Four cables, together 12.9 mm thick, run through the hollow gear that rolls a robot's forearm. The gear's input bore is Ø21 and spins at up to 4,200 rpm; the cables must never touch it.

Measured from the gear's output face, the output has a recess Ø36 and 3 mm deep, and the spinning parts, pulley included, end 67.5 mm further in. The output itself turns slowly with the forearm. The next link is bolted flat on the output face and has a 24 mm hole. The cables twist and rub lightly as the forearm rolls ±180°. Some grease may be about. We fit one per arm, 200 a year.

The cables need a wall that turns with the slow output, all the way past the spinning parts. A thin tube with a flange does that. It is 68.9 mm long and starts 0.1 mm below the output face, so it ends 1.5 mm beyond the pulley.

Outside it is Ø20, which leaves 0.5 mm all round in the Ø21 bore. Inside it is Ø18, enough for the 12.9 mm bundle to move. That makes the wall only 1 mm, but it carries no load.

The flange is 2.9 mm thick, +0/−0.1, and 0.08 mm larger than its Ø36 recess, so it presses in by hand force or a light tap. The next link's hole is smaller than the flange and shuts it in. A flange exactly as thick as the recess is deep, turned slightly over size, would hold the next link off the output face, and the screws would clamp on plastic. Pressed home, this one stays 0.1 to 0.2 mm below that face.

I turn it from acetal, which slides well on cable braid, stands grease, and does little harm if it should brush the steel. The mouths are chamfered so that no edge cuts the cables.

The model, in CadQuery:

```python
"""Forearm sleeve."""

import cadquery as cq

RECESS = 36
RECESS_L = 3
SLEEVE_FIT = 0.08
SLEEVE_SUNK = 0.1  # the flange stays so far below the output face, clear of the next link; its thickness is +0/-0.1
SLEEVE = (20, 18, 69)  # outside, inside, length from the output face

outside, inside, length, flange = SLEEVE[0] / 2, SLEEVE[1] / 2, SLEEVE[2], (RECESS + SLEEVE_FIT) / 2
sleeve_profile = [
    (inside + 1, -SLEEVE_SUNK),
    (flange, -SLEEVE_SUNK),
    (flange, 0.5 - RECESS_L),
    (flange - 0.5, -RECESS_L),
    (outside, -RECESS_L),
    (outside, 0.3 - length),
    (outside - 0.3, -length),
    (inside + 0.5, -length),
    (inside, 0.5 - length),
    (inside, -1 - SLEEVE_SUNK),
]

result = cq.Workplane("XZ").polyline(sleeve_profile).close().revolve(360, (0, 0), (0, 1))
```
